- Fixed track of a miniature linear guide. A carriage runs along it on two rows of 2.381 mm balls.
- Datum: foot z = 0, centre plane x = 0.
- Bed pattern: 12 wide, 8 high, 300 long; twelve M3 cap screws at pitch 25, first 12.5 from the end, in 3.5 holes under counterbores 6 x 4.5 deep.
- Ball centres: x = ±6.25, z = 5.7. Each ball touches the rail at two points, at 45 degrees, with 0.004 total clearance.
- Moving with the carriage, and not to be touched: a 0.5 wire centred on x = ±4.5, z = 5.7, a 0.5 thick blade beside it, and at each end of the carriage a 0.6 thick rubber tab that reaches in to x = ±4.3.
- Balls and rubber lips enter from either end.
- Load: 5880 N down, up, or sideways at z = 5.7, one at a time, spread over 28 mm.
- Workshop air, oil, stray chips. No straightening after heat treatment.
- 100,000 a year.

Ball contact needs hard, ground tracks, and the section is constant, so I saw 100Cr6 bar drawn close to shape. It is drilled soft, induction hardened all round to limit bowing, ground, then blackened against rust.

Each groove is two arcs of 1.25 radius, slightly larger than the ball, with centres offset to give contact at 45 degrees. At its bottom a slot 0.8 wide runs in to x = 4. It clears the wire by 0.15 at the sides and 0.25 behind, and the rubber tab by 0.08 at its corners, and gives the grinding wheel relief.

The slot leaves 1.0 mm of steel beside each counterbore. A full load up or sideways puts 5880 / 2 = 2940 N upward, and as much inward, on one upper flank; over the 6 mm of a counterbore that is 630 N each way, in line with the ball's centre. The lip above shares it along those 6 mm, where the wall thickens from 1.0 toward both ends: its section is 9.86 mm², centred on x = 3.04, with a modulus of 5.16 mm³ at the slot. So it sees 630 × (6.25 - 3.04) / 5.16 + 630 / 9.86 = 456 MPa. Doubled for the notch of the slot's round floor, that is about 910 MPa, and hardened 100Cr6 yields at some 1700 MPa, so the wall holds.

The ends have 0.3 chamfers, and 90-degree countersinks 3 across open the grooves, so that lips and balls ride on without catching. Hole mouths are chamfered 0.2.

The model, in FreeCAD:

```python
"""Rail."""

import math

import FreeCAD as App
import Part
from FreeCAD import Vector

RAIL_L, RAIL_W, RAIL_H, RAIL_CHAMFER = 300, 12, 8, 0.4
HOLE_PITCH, HOLE_COUNT = 25, 12
CBORE_D = 6
HOLE_D, CBORE_DEPTH = 3.5, 4.5  # for ISO 4762 M3
END_CHAMFER, RAIL_MOUTH_D = 0.3, 3  # round each end, and countersunk into its raceways: they lead seals and balls on
MOUTH = 0.2  # chamfer at the mouth of a hole
RELIEF_X, RELIEF_W = 4, 0.8  # floor and width of the slot that clears wire, blades and rubber tabs
BALL_X, BALL_Z = 6.25, 5.7  # centre line of a loaded row
BALL_D, PLAY = 2.381, 0.004  # 3/32 inch; the play is set by the balls' grade
RACE_R, CONTACT = 1.25, 45  # gothic arch
RACE_SHIFT = RACE_R - (BALL_D + PLAY) / 2  # from a ball's centre to a flank's centre
RAIL_HOLES = [(0, (i - (HOLE_COUNT - 1) / 2) * HOLE_PITCH) for i in range(HOLE_COUNT)]


def pair(x, z):
    """A place and its mirror image."""
    return [(x, z), (-x, z)]


def both_sides(face):
    """A face on the XZ plane and its mirror image."""
    return [face, face.rotated(Vector(0, 0, 0), Vector(0, 0, 1), 180)]


def flank_centres(side):
    """Centres of the two arcs of the +x raceway: side is -1 in the rail, 1 in the carriage."""
    dx = RACE_SHIFT * math.cos(math.radians(CONTACT))
    dz = RACE_SHIFT * math.sin(math.radians(CONTACT))
    return [(BALL_X - side * dx, BALL_Z + s * dz) for s in (-1, 1)]


def raceways(side, stock):
    """Both gothic arches; a ball touches each flank at the contact angle."""
    r = RACE_R - stock
    (x, low), (_, high) = flank_centres(side)
    half = math.sqrt(r**2 - (BALL_Z - low) ** 2)
    left, right = Vector(x - half, 0, BALL_Z), Vector(x + half, 0, BALL_Z)
    upper = Part.Arc(left, Vector(x, 0, low + r), right).toShape()
    lower = Part.Arc(right, Vector(x, 0, high - r), left).toShape()
    return both_sides(Part.Face(Part.Wire([upper, lower])))


def rail_section(stock=0):
    """With stock, it is the section before grinding."""
    w, bottom, top = RAIL_W / 2 + stock, -stock, RAIL_H + stock
    c = RAIL_CHAMFER + 2 * stock
    outline = [
        (-w + c, bottom), (w - c, bottom), (w, bottom + c), (w, top - c),
        (w - c, top), (-w + c, top), (-w, top - c), (-w, bottom + c),
    ]
    points = [Vector(x, 0, z) for x, z in outline]
    section = Part.Face(Part.makePolygon(points + points[:1]))

    r = RELIEF_W / 2
    inner, outer = RELIEF_X + r, 2 * BALL_X - RELIEF_X
    start, end = Vector(inner, 0, BALL_Z + r), Vector(inner, 0, BALL_Z - r)
    floor = Part.Arc(start, Vector(RELIEF_X, 0, BALL_Z), end).toShape()
    walls = Part.makePolygon([end, Vector(outer, 0, BALL_Z - r), Vector(outer, 0, BALL_Z + r), start])
    relief = Part.Face(Part.Wire([floor] + walls.Edges))

    return section.cut(raceways(-1, stock) + both_sides(relief)).Faces[0]


def point(d, angle):
    """Length of a drill's point."""
    return d / 2 / math.tan(math.radians(angle / 2))


rail = Part.makeBox(RAIL_W, RAIL_L, RAIL_H, Vector(-RAIL_W / 2, -RAIL_L / 2, 0))
rail = rail.makeChamfer(END_CHAMFER, [e for e in rail.Edges if e.BoundBox.YLength < 1])
section = rail_section().translated(Vector(0, -RAIL_L / 2, 0))
rail = rail.common(section.extrude(Vector(0, RAIL_L, 0)))

holes = []
for x, y in RAIL_HOLES:
    holes += [
        Part.makeCylinder(HOLE_D / 2, RAIL_H, Vector(x, y, 0)),
        Part.makeCylinder(CBORE_D / 2, CBORE_DEPTH, Vector(x, y, RAIL_H - CBORE_DEPTH)),
        Part.makeCone(CBORE_D / 2, CBORE_D / 2 + MOUTH, MOUTH, Vector(x, y, RAIL_H - MOUTH)),
        Part.makeCone(HOLE_D / 2 + MOUTH, HOLE_D / 2, MOUTH, Vector(x, y, 0)),
    ]
for end in (-1, 1):
    for x, z in pair(BALL_X, BALL_Z):
        holes.append(
            Part.makeCone(
                RAIL_MOUTH_D / 2, 0, point(RAIL_MOUTH_D, 90), Vector(x, end * RAIL_L / 2, z), Vector(0, -end, 0)
            )
        )

result = rail.cut(holes).removeSplitter()
Part.show(result)
```
